Box that holds the electrical contacts at the side of a robot tool's plate. Sizes in mm; x outward and y sideways from the middle of the top edge it hangs on, depths from the top.
- Ledge: 88 wide, 15 deep, back wall of 76 radius, 4 in at the middle, corners of 3.3 radius. M6 threads at x −6, y ±36.5; sliding holes for 5 mm dowels at x −4.7, y ±28.
- Contact block, centre x 17, y −31, its face 6 down: head 34.7 × 2, then 29.9 across to 12 below its face. It has a 27.5 × 1.5 O-ring 4.5 below its face, and an outward-facing hole for an M3 dog point set screw at 8.
- Water must run off the block's face.
- Cover, 131 × 45, closes the outer face at x 42 with four M5 screws at 122 × 36, which enter 9 deep.
- Inside: wiring, two inline plugs and a tie mount.
- IP65; 400 a year, no moulds.

Without moulds, a sealed box with accurate bores is best milled from solid: 6061 bar, three set-ups, then anodised.

The wiring space is cut from the outer face, 106 × 32 and 35 deep with 8 mm corners, so one cover closes it. Under the contact block the roof stays 17 thick, to give the 30 mm bore its length. The block's head rests on a step at 8 down. A tapered lead-in below the step squeezes the O-ring gradually. A groove 4.2 wide runs from the recess to the end of the box at the level of the block's face, so water drains above the seal.

The set screw's hole starts in the outer face, inside the cover's seal, so it needs none of its own. That seal lies in a groove on a 112 × 38 line with 11 mm corners, which passes inside the cover screws. The groove is 1.2 deep and squeezes a 1.5 cord by 20 %.

The thinnest walls stand round the M6 screws' counterbores: about 0.9 towards the dowel holes, and on one side towards the block's recess; and 1.0 towards the tongue's back edge, where the chamfer leaves only about 0.5 at the top.

The part in CadQuery (millimetres):

```python
"""Signal housing."""

from math import hypot, radians, sqrt, tan
import cadquery as cq

CLEAR = {2.5: 2.7, 3: 3.4, 5: 5.5, 6: 6.6, 10: 11}
M5_HOLE = (5, 0.8, 10.5, 13)
HEIGHT = 50
EDGE = 0.5
STEP = 8.5
LEDGE_W, LEDGE_R, LEDGE_APEX, LEDGE_CORNER, PLAY = 88, 76, 4, 3.3, 0.3
LEDGE_DEPTH = 15
LEDGE_SCREWS = [(-6, y) for y in (-36.5, 36.5)]
LEDGE_DOWELS = [(-4.7, y) for y in (-28, 28)]
M6_CBORE, M6_SUNK = 10.5, 6.2
DOWEL_PRESS = 4.99
ROOT_W, ROOT_X = 6.6, 2  # reliefs at the tongue's root
CONE_ANGLE = 60  # lead-ins to sealing bores
GROOVE_W = 2
GROOVE_DEPTH = 1.2
MODULE_R = 1
BOX_W, BOX_L, BOX_H, BOX_STEP = 131, 42, 45, 13.5
CONTACTS_AT, RECESS_D, RECESS_DEPTH, DRAIN_W = (17, -31), 35, 6, 4.2
CAVITY_W, CAVITY_H, CAVITY_R, CAVITY_DEPTH = 106, 32, 8, 35  # ends 1.7 short of the root reliefs
ROOF_END, ROOF_T, WIRE_HOLE, WIRE_DEPTH = -10, 17, 24, 34  # the roof is thick under the contact block
COVER_SEAL = (112, 38, 11)  # centre line: length, width, corner radius
HOUSING_TIE = (-6, -8)
MOUNT_HOLE = (2.5, 0.45, 4.5, 5.3)
BLOCK_H = 12
BLOCK_HEAD = 2
BLOCK_BORE, BLOCK_LEAD = 30, 0.7  # the O-ring passes the drain untouched, and is squeezed only in this bore
LOCK_THREAD = 3
LOCK_Z = -8
COVER_SCREWS = (122, 36)
LOCK_AT = (CONTACTS_AT[1], LOCK_Z - RECESS_DEPTH)
LOCK_WALL = BOX_L - CONTACTS_AT[0] - BLOCK_BORE / 2


def seam(offset=0):
    """A workplane on the cover's face, x along y and normal outward."""
    return cq.Workplane("YZ", origin=(BOX_L + offset, 0, -BOX_H / 2))


def tapped(d, pitch, length, depth):
    """A blind hole with its thread at the major diameter."""
    core = (d - pitch) / 2
    return (
        cq.Workplane("XZ")
        .polyline([
            (0, 0),
            (d / 2, 0),
            (d / 2, -length),
            (core, -length),
            (core, -depth),
            (0, -depth - core * tan(radians(20))),  # the point of a 140 degree drill
        ])
        .close()
        .revolve(360, (0, 0, 0), (0, 1, 0))
        .val()
    )


def module_top():
    """The housing's top, with the tongue that lies in the ledge's pocket."""
    side = LEDGE_W / 2 - PLAY
    relief = side + ROOT_W
    arc_r, corner = LEDGE_R + PLAY, LEDGE_CORNER - PLAY
    arc_x = -LEDGE_APEX - LEDGE_R
    # centre of the tongue's corner radius, and where it meets the large arc
    corner_y = side - corner
    corner_x = arc_x + sqrt((arc_r + corner) ** 2 - corner_y**2)
    ratio = arc_r / hypot(corner_x - arc_x, corner_y)
    meet_x, meet_y = arc_x + (corner_x - arc_x) * ratio, corner_y * ratio
    return (
        cq.Workplane()
        .moveTo(BOX_L, -BOX_W / 2)
        .lineTo(PLAY + MODULE_R, -BOX_W / 2)
        .tangentArcPoint((-MODULE_R, MODULE_R))
        .lineTo(PLAY, -relief)
        .lineTo(ROOT_X, -relief)
        .threePointArc((ROOT_X + ROOT_W / 2, -side - ROOT_W / 2), (ROOT_X, -side))
        .lineTo(corner_x, -side)
        .threePointArc((corner_x - corner, -corner_y), (meet_x, -meet_y))
        .threePointArc((arc_x + arc_r, 0), (meet_x, meet_y))
        .threePointArc((corner_x - corner, corner_y), (corner_x, side))
        .lineTo(ROOT_X, side)
        .threePointArc((ROOT_X + ROOT_W / 2, side + ROOT_W / 2), (ROOT_X, relief))
        .lineTo(PLAY, relief)
        .lineTo(PLAY, BOX_W / 2 - MODULE_R)
        .tangentArcPoint((MODULE_R, MODULE_R))
        .lineTo(BOX_L, BOX_W / 2)
        .close()
        .extrude(-LEDGE_DEPTH)
        .faces(">Z")
        .edges("not >X")
        .chamfer(EDGE)
    )


def cavity():
    roof = BOX_H / 2 - ROOF_T
    return (
        seam()
        .polyline([
            (-CAVITY_W / 2, -CAVITY_H / 2),
            (CAVITY_W / 2, -CAVITY_H / 2),
            (CAVITY_W / 2, CAVITY_H / 2),
            (ROOF_END, CAVITY_H / 2),
            (ROOF_END, roof),
            (-CAVITY_W / 2, roof),
        ])
        .close()
        .extrude(-CAVITY_DEPTH)
        .edges("|X and (<Y or >Y or >Z)")
        .fillet(CAVITY_R)
    )


def seal_groove(length, width, radius):
    def rounded(r):
        return (
            seam()
            .rect(length - 2 * radius, width - 2 * radius)
            .offset2D(r)
            .extrude(-GROOVE_DEPTH)
        )

    return rounded(radius + GROOVE_W / 2).cut(rounded(radius - GROOVE_W / 2))


# The block with its tongue, screw holes and dowel holes
lower = (
    cq.Workplane(origin=(PLAY, 0, -BOX_H))
    .box(BOX_L - PLAY, BOX_W, BOX_H - LEDGE_DEPTH, centered=(False, True, False))
    .edges("|Z and <X")
    .fillet(MODULE_R)
)
housing = (
    module_top()
    .union(lower)
    .pushPoints(LEDGE_SCREWS)
    .cboreHole(CLEAR[6], M6_CBORE, M6_SUNK)
    .pushPoints(LEDGE_DOWELS)
    .hole(DOWEL_PRESS)
)

housing = housing.cut(
    cq.Workplane(origin=(0, 0, -HEIGHT)).box(2 * BOX_STEP, BOX_W, STEP, centered=(True, True, False))
)
housing = housing.cut(cavity()).cut(seal_groove(*COVER_SEAL))

cover_hole = tapped(*M5_HOLE)
housing = housing.cut(
    seam().rarray(*COVER_SCREWS, 2, 2).eachpoint(lambda loc: cover_hole.moved(loc), True)
)
mount_hole = tapped(*MOUNT_HOLE)
housing = housing.cut(
    seam(-CAVITY_DEPTH).pushPoints([HOUSING_TIE]).eachpoint(lambda loc: mount_hole.moved(loc), True)
)

lead_in = cq.Solid.makeCone(
    BLOCK_BORE / 2 + BLOCK_LEAD,
    BLOCK_BORE / 2,
    BLOCK_LEAD / tan(radians(CONE_ANGLE / 2)),
    cq.Vector(*CONTACTS_AT, -RECESS_DEPTH - BLOCK_HEAD),
    cq.Vector(0, 0, -1),
)
drain = cq.Workplane(origin=(CONTACTS_AT[0], CONTACTS_AT[1] - BOX_W, -RECESS_DEPTH)).box(
    DRAIN_W, BOX_W, RECESS_DEPTH, centered=(True, False, False)
)
housing = (
    housing.cut(cq.Workplane(obj=lead_in))
    .pushPoints([CONTACTS_AT])
    .cboreHole(BLOCK_BORE, RECESS_D, RECESS_DEPTH + BLOCK_HEAD, RECESS_DEPTH + BLOCK_H + EDGE)
    .pushPoints([CONTACTS_AT])
    .hole(WIRE_HOLE, WIRE_DEPTH)
    .cut(drain)
)

housing = housing.cut(
    cq.Workplane("YZ", origin=(BOX_L, 0, 0))
    .moveTo(*LOCK_AT)
    .circle(LOCK_THREAD / 2)
    .extrude(-LOCK_WALL - 1)
)

result = housing
```
